The motors of a pool cleaner sit in a sealed box that opens downward. You have its cover, 15,000 a year.

Datum: centre of the opening, on the sealing face.
- Opening 242.8 × 76.8 mm, corner radius 6.4; the rim round it is 272 × 106 mm.
- The box's face has a groove 2.3 mm deep with a 3 mm O-ring.
- Fourteen bosses with 3.3 mm pilot holes: at x 0, ±47.5 and ±95 with y ±48.5, and at x ±131.5 with y ±24.
- Four screws at x ±130, y ±47 go down through rim and cover into chassis bosses. Their tops lie 4.0 mm below the sealing face and carry the unit.
- Inside, a gearmotor starts 8 mm above the sealing face.

The box works 3 m deep in chlorinated water: 0.3 bar from outside.

At 3 m the water pushes the cover onto its seal, so the plate must resist bending inward. I mould it in polypropylene, which takes up hardly any water. The bosses set its thickness at 4 mm.

Five cross ribs, 2.2 mm thick and 3.5 mm high, stand in line with the long sides' screws. A strip 47.5 mm wide carries 0.03 × 47.5 × 76.8² / 8 = 1,050 N mm, which gives about 15 MPa at the rib's tip and 1.4 mm of bend. The gearmotor is 4.5 mm away.

A ring 2.6 mm thick and 4 mm high runs just inside the opening, with 0.2 mm of play, and centres the cover before the screws go in. The sealing face stays flat, as the groove is in the box. All eighteen holes are 4.6 mm.

Between screws the plate will bow a little under the O-ring's push, so the seal needs a leak test after ageing.

CAD program (CadQuery, mm):

```python
"""Box cover, z up as it is fitted. The brief's datum, the centre of the opening on the sealing face, lies at x -13, y 0, z 34."""

from math import radians, tan
import cadquery as cq

DRAFT = 0.6
CLEAR = 4.6
BOX_X, BOX_Y, BOX_Z, BOX_WALL = (-138, 112), 42, (34, 140), 3.6
RIM = 11
COVER_T = 4
COVER_SCREWS = [(-108 + 47.5 * k, y) for k in range(5) for y in (-48.5, 48.5)] + [(x, y) for x in (-144.5, 118.5) for y in (-24, 24)]
MOUNTS = [(x, y) for x in (-143, 117) for y in (-47, 47)]
BOX_R = 10


def prism(length, width, r, *levels):
    """A solid through a rounded rectangle at several levels, each (height, grow)."""
    sections = [
        cq.Sketch().rect(length + 2 * grow, width + 2 * grow).vertices().fillet(r + grow).moved(cq.Location((0, 0, h)))
        for h, grow in levels
    ]
    return cq.Workplane("XY", origin=(sum(BOX_X) / 2, 0, 0)).placeSketch(*sections).loft(ruled=True)


top = BOX_Z[0]
box_plan = (BOX_X[1] - BOX_X[0], 2 * BOX_Y, BOX_R)
rim_plan = (BOX_X[1] - BOX_X[0] + 2 * RIM, 2 * (BOX_Y + RIM), 8)

cover = prism(*rim_plan, (top, 0), (top - COVER_T, -COVER_T * tan(radians(DRAFT))))

lip = prism(*box_plan, (top, -BOX_WALL - 0.2), (top + 4, -BOX_WALL - 0.6)).cut(
    prism(*box_plan, (top, -BOX_WALL - 2.8), (top + 4, -BOX_WALL - 2.6))
)

ribs = (
    cq.Workplane("XY", origin=(0, 0, top))
    .pushPoints([(x, 0) for x, y in COVER_SCREWS if y > BOX_Y])
    .rect(2.2, 2 * (BOX_Y - 5))
    .extrude(3.5, taper=DRAFT)
)

holes = (
    cq.Workplane("XY", origin=(0, 0, top - COVER_T))
    .pushPoints(COVER_SCREWS + MOUNTS)
    .circle(CLEAR / 2)
    .extrude(COVER_T, taper=-DRAFT)
)

result = cover.union(lip).union(ribs).cut(holes)
```
